A safety shutter in a switchgear cell is lifted by two long levers, and each needs a bearing at its pivot. The lever is a 6 mm steel plate with a 28 hole. It turns through 37° on a fixed steel stud of 15.94 diameter. The lever's inner face runs 27.5 from the wall that the stud stands on, and the bearing may use the space on the wall's side. At the far end, 459 from the pivot, the lever's toe runs under a peg whose head is only 3 away sideways; they must not touch. A roller 82 from the pivot brings up to 540 N each time the breaker is moved, which is seldom. No one will oil it regularly. Quantity: 600 a year.

Sideways stray at the toe decides this part. In the 6 mm plate alone, a 16 bore would have 0.06 of play over 6, and the toe could wander 0.06 / 6 x 459 = 4.6, into the peg's head. A hub 24 long cuts that to 1.15 each way. It also leaves 3.5 to the wall.

It is a plain ring turned from mild steel bar, which welds well to the lever: 28 outside to fill the plate's hole, 16 bore, outer edges broken by 0.5. Welding would pull a finished bore out of round, so it is drilled and reamed after the hub is in its lever. Both are then zinc plated together.

The mean pressure is small, 540 / (16 x 24) = 1.4 MPa, so with such rare movement steel on steel will do without a bush.

The model, in CadQuery:

```python
"""Lever hub."""

import cadquery as cq

STUD_D = 16
LEVER_HUB = (28, 24)

outside = LEVER_HUB[0]
bore = STUD_D
high = LEVER_HUB[1]
edge = 0.5

result = (
    cq.Workplane("XY")
    .circle(outside / 2)
    .extrude(high)
    .edges("%CIRCLE")
    .chamfer(edge)
    .faces(">Z")
    .workplane(origin=(0, 0, high))
    .hole(bore)
)
```
